Hang a servo motor beside the deck of a robot's carriage so that its belt can be tensioned. Take the turning axis as origin and the deck's underside as zero height. The deck offers two M4 threads at x = -39, y = ±28. A reducer body 64 mm across sits on the axis and ends 0.5 mm below the deck. The motor stands at x = -67.4, shaft down, with its face at zero height; it has a 40 mm square flange 5 mm thick, a 30 mm pilot 2.5 high and four M4 clearance holes on a 46 mm circle. Its 1 N m peak pulls the belt with 63 N towards the axis, and the belt needs about 2 mm of adjustment. A cover surrounds all this at radius 99.6. 300 a year.

The motor's face and the deck's underside are level, so one flat plate under both does the job. I mill it from 6 mm 6061. That thickness gives M4 x 10 screws, after the 5 mm flange, 5 mm of thread in the plate.

A bored 30 mm seat centres the motor. The two holes under the deck are slots, 4.5 mm wide with 3 mm of travel along the line of the belt, so sliding the plate outwards tensions it. Washers bridge them.

The outline is 42 mm wide at its outer end and widens to 68 mm at the deck, to take the slots at ±28. It stops 1.5 mm short of the reducer's body, which is also the room for sliding inwards. The outer corners stay within 91 mm of the axis, clear of the cover. All corners are rounded by 3 mm.

CAD program (FreeCAD, mm):

```python
"""Theta motor plate. Drawn about the motor's axis and up from the plate's underside: the deck and the motor's face lie on its top, at z = 6."""

import math
import FreeCAD as App
import Part
from FreeCAD import Vector


def polar(r, angle):
    return r * math.cos(math.radians(angle)), r * math.sin(math.radians(angle))


def circle_of(d, count, start=0):
    return [polar(d / 2, start + 360 * k / count) for k in range(count)]


UNC4 = 2.845
CLEAR = {2: 2.4, 2.5: 2.9, UNC4: 3.2, 3: 3.4, 4: 4.5, 5: 5.5, 6: 6.6}
EDGE = 0.3  # lead-in of the motor's seat
MOTOR_SQ = 40
MOTOR_PILOT = 30
MOTOR_BOLT_CIRCLE = 46
MOTOR_SCREWS = circle_of(MOTOR_BOLT_CIRCLE, 4, 45)
T2_5_PITCH = 2.5
MOTOR_PLATE_T, SLOT_TRAVEL = 6, 3
THETA_BODY_D = 64
THETA_MOTOR_TEETH, THETA_INPUT_TEETH, THETA_BELT_TEETH = 40, 48, 98
THETA_PLATE_SCREWS = [(-39, -28), (-39, 28)]


def pitch_r(teeth):
    return teeth * T2_5_PITCH / (2 * math.pi)


def centres(first, second, belt_teeth):
    """How far apart a taut belt holds two pulleys."""
    strand = T2_5_PITCH * (belt_teeth - (first + second) / 2) / 2
    return round((strand + math.sqrt(strand ** 2 - 2 * (pitch_r(first) - pitch_r(second)) ** 2)) / 2, 2)


THETA_CENTRES = centres(THETA_MOTOR_TEETH, THETA_INPUT_TEETH, THETA_BELT_TEETH)


def polygon_face(points):
    return Part.Face(Part.makePolygon(points + points[:1]))


def bore_seat(z, d, depth):
    """An H7 seat for a pilot or a bearing, with a lead-in."""
    corners = [(0, 0), (d / 2 + EDGE, 0), (d / 2, -EDGE), (d / 2, -depth), (0, -depth)]
    section = polygon_face([Vector(r, 0, z + h) for r, h in corners])
    return section.revolve(Vector(0, 0, 0), Vector(0, 0, 1), 360)


def slot(x, y, travel, d, height):
    r = d / 2
    left, right = x - travel / 2, x + travel / 2
    a, b = Vector(left, y - r, 0), Vector(right, y - r, 0)
    c, e = Vector(right, y + r, 0), Vector(left, y + r, 0)
    wire = Part.Wire([
        Part.LineSegment(a, b).toShape(),
        Part.Arc(b, Vector(right + r, y, 0), c).toShape(),
        Part.LineSegment(c, e).toShape(),
        Part.Arc(e, Vector(left - r, y, 0), a).toShape(),
    ])
    return Part.Face(wire).extrude(Vector(0, 0, height))


slots = [(x + THETA_CENTRES, y) for x, y in THETA_PLATE_SCREWS]
end = THETA_CENTRES - THETA_BODY_D / 2 - 1.5
half = [(-MOTOR_SQ / 2 - 1, -MOTOR_SQ / 2 - 1), (MOTOR_SQ / 2, slots[0][1] - 6), (end, slots[0][1] - 6)]
outline = half + [(x, -y) for x, y in half[::-1]]

plate = polygon_face([Vector(x, y, 0) for x, y in outline]).extrude(Vector(0, 0, MOTOR_PLATE_T))
corners = [e for e in plate.Edges if abs(e.CenterOfMass.z - MOTOR_PLATE_T / 2) < 1e-6]
plate = plate.makeFillet(3, corners)

cutters = [slot(x, y, SLOT_TRAVEL, CLEAR[4], MOTOR_PLATE_T) for x, y in slots]  # tensions the belt
cutters.append(bore_seat(MOTOR_PLATE_T, MOTOR_PILOT, MOTOR_PLATE_T))
cutters += [Part.makeCylinder(4 / 2, MOTOR_PLATE_T, Vector(x, y, 0)) for x, y in MOTOR_SCREWS]
for cutter in cutters:
    plate = plate.cut(cutter)

result = plate.removeSplitter()
Part.show(result)
```
